A pump's slide is driven by a stainless screw of 7.94 mm outside and 6.2 mm root diameter, with a 1.058 mm lead and a right-hand buttress thread (groove 0.5 mm wide at its floor, crests 0.2 mm, square flank driving to the right), and must come free when this part is pushed 3 mm rearward. From the screw's axis, its pocket in the slide is 14 mm wide along the screw, reaches 15 mm forward, 10.5 mm rearward and 18 mm up, has corner radii of 4.2 mm and is open below, with the slide's underside 13.5 mm down. Two M3 push stems meet it from the front, 5 mm below and 13 mm above the axis, and two springs, 4.5 mm across and 15.5 mm long as fitted, press it forward from the pocket's rear wall. It drives with 182 N, or 375 N at stall, greased, and 1,500 are made a year.

The part needs thread on its rear side only, and free space everywhere else. I bore an 11 mm hole with its centre 2.38 mm ahead of the screw. Behind the screw the hole comes within 3.12 mm of the axis, so the teeth are crescents that reach 0.85 mm into the screw's thread. Pushed back 3 mm, the hole clears the crests by at least 0.9 mm all round. The closed hole also keeps the nut on the screw.

Brass runs well on greased stainless steel and wears before the screw does. The block is milled, and its thread is then cut on a lathe about the screw's axis.

At 13.9 mm wide it slides in the pocket with 0.1 mm of play and shares the load over 13 turns. The 3.2 mm bevels clear the pocket's corners. The springs sit in holes 11.5 mm deep, 9 mm below the axis and 14 mm above it, which leaves at least 1 mm of wall to the main hole.

The part in CadQuery (millimetres):

```python
"""Half nut. Its hole lies ahead of the screw, so the teeth are crescents that meet it at their middles; pushed back, they let it go.
x runs along the screw from the middle of the nut's width, y rearward and z up; the screw's axis lies at y = 34, z = 16.5."""

from math import ceil, radians, tan
import cadquery as cq

LEFT = -81
ROD_Z = 20.5
SCREW_Y = 34
SCREW_Z = 16.5
LEAD = 25.4 / 24
BEARING_IN = 2
SCREW_X = LEFT - BEARING_IN
LAND = 3
THREAD_AT = LAND + 0.6  # the middle of the groove's floor where it starts
PUSHER_X, PUSHER_L = 8, 24  # its pushing face, and its length
BUTTONS = (ROD_Z - 9, ROD_Z + 9)
STEM_TIP = 5
NUT_W = 13.9
NUT_Y = (20, 40.5)
NUT_Z = (4, 34)
NUT_BEVEL = 3.2
NUT_CLEAR = 11
NUT_GROOVE, NUT_BORE, NUT_ROOT, NUT_CREST = 0.65, 6.24, 8, 0.06  # its narrow crests find the screw's groove
NUT_HOLE_Y = SCREW_Y - (NUT_CLEAR - NUT_BORE) / 2
NUT_THREAD_AT = (SCREW_X + THREAD_AT + LEAD / 2 - PUSHER_X + PUSHER_L / 2) % LEAD - 9 * LEAD
SPRINGS = (7.5, 30.5)
SPRING_SEAT = 11.5
SPRING_BORE = 5


def drilled(d, depth, tap, tap_depth):
    """A blind hole below z = 0, with the drill's point and its thread."""
    profile = [
        (0, 0),
        (tap / 2, 0),
        (tap / 2, -tap_depth),
        (d / 2, -tap_depth),
        (d / 2, -depth),
        (0, -depth - d / 2 / tan(radians(59))),
    ]
    return cq.Workplane("XZ").polyline(profile).close().revolve(360, (0, 0, 0), (0, 1, 0))


def helical_groove(root, crest, width, land, start, end):
    """A right-hand buttress groove about z between two diameters, turn by turn; its floor has that width, and it leaves that land on the crest."""
    way, foot, top = (1 if crest > root else -1), width / 2, LEAD - land - width / 2
    section = [(crest / 2 + way * r, way * z) for r, z in ((foot - top, foot), (0.02, top + 0.02), (0.2, top + 0.02), (0.2, -foot))]
    turn = (
        cq.Workplane("XZ")
        .polyline([(root / 2, -way * foot), (root / 2, way * foot), *section])
        .close()
        .sweep(cq.Wire.makeHelix(LEAD, LEAD, root / 2), isFrenet=True)
        .val()
    )
    return [turn.moved(cq.Location((0, 0, start + k * LEAD))) for k in range(ceil((end - start) / LEAD) + 1)]


RIGHTWARD = cq.Location((0, 0, 0), (0, 1, 0), 90)

groove = [
    turn.moved(cq.Location((0, SCREW_Y, SCREW_Z)) * RIGHTWARD)
    for turn in helical_groove(NUT_ROOT, NUT_BORE, NUT_GROOVE, NUT_CREST, NUT_THREAD_AT, NUT_W / 2)
]

nut = (
    cq.Workplane("XY", origin=(0, NUT_Y[0], NUT_Z[0]))
    .box(NUT_W, NUT_Y[1] - NUT_Y[0], NUT_Z[1] - NUT_Z[0], centered=(True, False, False))
    .edges("|Z")
    .chamfer(NUT_BEVEL)
)
nut = nut.cut(cq.Workplane("YZ").center(NUT_HOLE_Y, SCREW_Z).circle(NUT_CLEAR / 2).extrude(NUT_W, both=True))
nut = nut.cut(cq.Workplane("XY").newObject(groove))

button_hole = drilled(2.5, STEM_TIP + 1.6, 3, STEM_TIP + 0.8).rotate((0, 0, 0), (1, 0, 0), 90)
for z in BUTTONS:
    nut = nut.cut(button_hole.translate((0, NUT_Y[0], z)))

nut = nut.cut(
    cq.Workplane("XZ", origin=(0, NUT_Y[1], 0))
    .pushPoints([(0, z) for z in SPRINGS])
    .circle(SPRING_BORE / 2)
    .extrude(SPRING_SEAT)
)

result = nut
```
